- Foot strip along one side of a sheet-metal cabinet. It ties two posts together at floor level and holds the cabinet down.
- Datum: midway between the posts, on the inner face of the cabinet's side wall; y points inward.
- Posts: 40 x 40 tube, welded on top, centred at x = ±436, y = 20.
- Base below: 12 mm plate with tapped M8 holes at x = 0 and ±385, y = 62.
- The screws are driven from above, before the deck goes on.
- Load: someone leaning on the cabinet with 500 N, 665 above the base. The opposite sill's screws are 548 away.
- The strip may not pass the side wall.
- 24 a year.

A flat strip is enough, since the posts need only a face to be welded to and the screws a place beside them. I make it 932 long, 10 mm past each post, to leave room for the end welds. It is 80 wide. The outer edge lies against the side wall, and the screw line has 18 mm of metal inside it.

The M8 heads are 13 across, so they clear the posts by over 30 mm.

Leaning on the cabinet lifts one side with 500 x 665 / 548 = 607 N. It comes through the posts, 304 N each, so the two end screws carry it and the middle one hardly helps. The posts pull 42 mm outside the screw line, and the strip can heel on its inner edge, 18 mm inside that line: at worst 304 x 60 / 18 = 1013 N a screw. An M8 screw of class 8.8, tightened to about 16 kN, holds that easily. At 8 mm thick, the strip lets an M8 x 20 screw fill the base's 12 mm of thread exactly.

The strip is laser cut from S235 with three 9 mm holes, and powder coated with the welded cabinet.

CAD program (OpenSCAD, mm):

```openscad
// Sill. The origin is the middle of its underside, 40 mm inward of the side wall's inner face; y points inward.

$fn = 96;

CLEAR_8 = 9;  // ISO 273, medium
TUBE = 40;
POST_X = 436;
SILL_WIDTH = 80;
SILL_THICK = 8;
SILL_SPOTS = [[-385, 22], [0, 22], [385, 22]];
FRAME_LENGTH = 2 * POST_X + TUBE;
corner = 2;
eps = 0.01;

module rounded_rectangle(size, corner) {
    offset(r = corner)
        square([size[0] - 2 * corner, size[1] - 2 * corner], center = true);
}

module sill() {
    difference() {
        linear_extrude(SILL_THICK)
            rounded_rectangle([FRAME_LENGTH + 20, SILL_WIDTH], corner);
        for (spot = SILL_SPOTS)
            translate([spot[0], spot[1], -eps])
                cylinder(d = CLEAR_8, h = SILL_THICK + 2 * eps);
    }
}

sill();
```
